- Wall between an oven's side insulation and its wiring bay; 2,000 a year.
- Datum: oven's left face x = 0, front y = 0, counter z = 0 (mm).
- Chamber wall, up to 300 °C, at x = 517; at least 50 of wool goes between. Bay ends at x = 649.
- Base top z = 31, holes at x = 583, y = 100, 450, 800. Its rear rim, y = 848 to 849, rises to z = 50. Back sheet y = 850, holes at x = 583, z = 74, 386. Wool top z = 427.
- Door jamb's rear edge: x = 534, y = 72.
- Door hinge needs y up to 120, z = 72 to 186. An 18 mm spring runs from there to y = 370, z = 55.
- Heater nuts, 18 across flats, at y = 370, 430 and z = 128, 364 need a way 30 mm wide for their socket.
- Capillaries, 1.2 mm, pass at (y, z) = (195, 335), (485, 126), (465, 335).
- Bay side carries a cut-out (y = 540, z = 215, 265), three loom clips (y = 130, 290, 450, z = 234) and a spring guard (y, z = 100, 55; 150, 168; 400, 62).

The wall stands at x = 574. That gives 57 mm of wool and leaves a 74 mm bay.

It is hidden, dry and kept cool by the wool, so 1 mm galvanised steel will do, laser-cut and folded. Flanges at the foot and rear reach to x = 590 and take the base and back screws. Above the hinge, a front return reaches towards the jamb and shuts in the wool's front edge.

One window clears the hinge and continues as a 28 mm wide slot along the spring. Four 31 mm holes pass the socket, and three 8 mm holes take grommets for the capillaries. Every fixing hole is sized for an M4 clinch nut; on the wool side nobody could hold a loose one.

The part in CadQuery (millimetres):

```python
"""Partition."""

from math import atan2, cos, degrees, hypot, radians, sin
import cadquery as cq

SHEET = 1
BEND = 2 * SHEET
CLINCH_M4 = 5.4
DEPTH = 850
BOTTOM = 29
TOP = 431
MID_Z = (BOTTOM + TOP) / 2
FOOT_H = 30
BASE_Z, BASE_RIM = FOOT_H + SHEET, 50
JAMB_L = 58
JAMB_R = 534
MID_X = (JAMB_L + JAMB_R) / 2
JAMB_DEPTH = 72
PANEL_PITCH_Z = 312
PANEL_ZS = (MID_Z - PANEL_PITCH_Z / 2, MID_Z + PANEL_PITCH_Z / 2)
PIVOT_Y = 22
PIVOT_Z = 124
CRANK_R = 18
CRANK_ANGLE = 52
CRANK = (CRANK_R * cos(radians(CRANK_ANGLE)), CRANK_R * sin(radians(CRANK_ANGLE)))
ANCHOR_Y = 370
ANCHOR_Z = 55
POCKET_Y = 120
POCKET_ZS = (72, 186)
POCKET_W = 28
HOOKS = [(PIVOT_Y + CRANK[0], PIVOT_Z + CRANK[1]), (ANCHOR_Y, ANCHOR_Z)]
CHAMBER_W = 440
FLOOR_Z = 112
ROOF_Z = 380
WALL_R = MID_X + CHAMBER_W / 2
CHAMBER_Y = 400
HEATER_ENDS = 60
HEATER_GAP = 16
SOCKET_WAY = 30
HEATER_ZS = (ROOF_Z - HEATER_GAP, FLOOR_Z + HEATER_GAP)
HEATER_HOLES = [(CHAMBER_Y + s * HEATER_ENDS / 2, z) for z in HEATER_ZS for s in (-1, 1)]
BULB_L = 120
BULBS = [(290, 335), (580, 126), (560, 335)]  # top heat, bottom heat, cut-out
CAPILLARY_LEAD, GROMMET_D = 35, 8
CAPILLARY_HOLES = [(y - BULB_L / 2 - CAPILLARY_LEAD, z) for y, z in BULBS]
WOOL_RIGHT = 57
WOOL_FRONT, WOOL_REAR, WOOL_TOP = JAMB_DEPTH + 2, DEPTH - 6, TOP - 4
PARTITION_X = WALL_R + SHEET + WOOL_RIGHT
BAY_X, FLANGE_X = PARTITION_X + SHEET, PARTITION_X + 9
PARTITION_SCREWS = [(FLANGE_X, y) for y in (100, 450, 800)]
GUARD_SCREWS = [(100, 55), (150, 168), (400, 62)]
LOOM_YS = (130, 290, 450)
LOOM_Z = 220
LOOM_EAR = 14
LOOM_SCREWS = [(y, LOOM_Z + LOOM_EAR) for y in LOOM_YS]
CUTOUT = (540, 240)
UNIT_L = 36
EAR = 7
CUTOUT_SCREWS = [(CUTOUT[0], CUTOUT[1] + s * (UNIT_L / 2 + EAR)) for s in (-1, 1)]


def holes(d, plane, origin, points, depth=4):
    """Cutters for holes, reaching to both sides of a plane."""
    return cq.Workplane(plane, origin=origin).pushPoints(points).circle(d / 2).extrude(depth, both=True)


def folded(plane, start, end, t, outside):
    """A strip with one square fold, between two offsets of a plane; the corners of its outside run anticlockwise."""
    a, b, c = [cq.Vector(*corner) for corner in outside]
    u, v = (b - a).normalized(), (c - b).normalized()
    setback = 2 * t
    before, after = b - u * setback, b + v * setback

    def xy(p):
        return p.x, p.y

    return (
        cq.Workplane(plane)
        .workplane(offset=start)
        .moveTo(*xy(a))
        .lineTo(*xy(before))
        .tangentArcPoint(xy(after), relative=False)
        .lineTo(*xy(c))
        .lineTo(*xy(c - u * t))
        .lineTo(*xy(after - u * t))
        .tangentArcPoint(xy(before + v * t), relative=False)
        .lineTo(*xy(a + v * t))
        .close()
        .extrude(end - start)
    )


def hinge_room(x0, x1):
    """The pocket in which a hinge is fitted and its spring works."""
    crank, anchor = (PIVOT_Y, HOOKS[0][1]), HOOKS[1]
    dy, dz = anchor[0] - crank[0], anchor[1] - crank[1]
    pocket = cq.Workplane("XY", origin=(x0, 0, POCKET_ZS[0])).box(
        x1 - x0, POCKET_Y, POCKET_ZS[1] - POCKET_ZS[0], centered=False
    )
    slot = (
        cq.Workplane("YZ", origin=(x0, 0, 0))
        .center((crank[0] + anchor[0]) / 2, (crank[1] + anchor[1]) / 2)
        .slot2D(hypot(dy, dz) + POCKET_W, POCKET_W, degrees(atan2(dz, dy)))
        .extrude(x1 - x0)
    )
    return pocket.union(slot)


toe, front = PARTITION_X + 16, WOOL_FRONT - SHEET
window = hinge_room(PARTITION_X, BAY_X)
side = (PARTITION_X, 0, 0)

# The normal of XZ points to the front, so offsets along y are negative
wall = (
    folded("XZ", -(front + BEND), -WOOL_REAR, SHEET, [(PARTITION_X, WOOL_TOP), (PARTITION_X, BASE_Z), (toe, BASE_Z)])
    .union(
        folded("XY", BASE_RIM + BEND, WOOL_TOP, SHEET, [(toe, DEPTH), (PARTITION_X, DEPTH), (PARTITION_X, front + BEND)])
    )
    .cut(window)
    .union(folded("XY", POCKET_ZS[1], WOOL_TOP, SHEET, [(JAMB_R + BEND, front), (BAY_X, front), (BAY_X, POCKET_Y)]))
    # Ways through to the liner: for a socket on the heaters' nuts, and for the capillaries
    .cut(holes(SOCKET_WAY + 1, "YZ", side, HEATER_HOLES, BEND))
    .cut(holes(GROMMET_D, "YZ", side, CAPILLARY_HOLES, BEND))
    .cut(holes(CLINCH_M4, "YZ", side, CUTOUT_SCREWS + GUARD_SCREWS + LOOM_SCREWS))
    .cut(holes(CLINCH_M4, "XZ", (0, DEPTH, 0), [(FLANGE_X, z) for z in PANEL_ZS]))
    .cut(holes(CLINCH_M4, "XY", (0, 0, BASE_Z), PARTITION_SCREWS))
)

result = wall
```
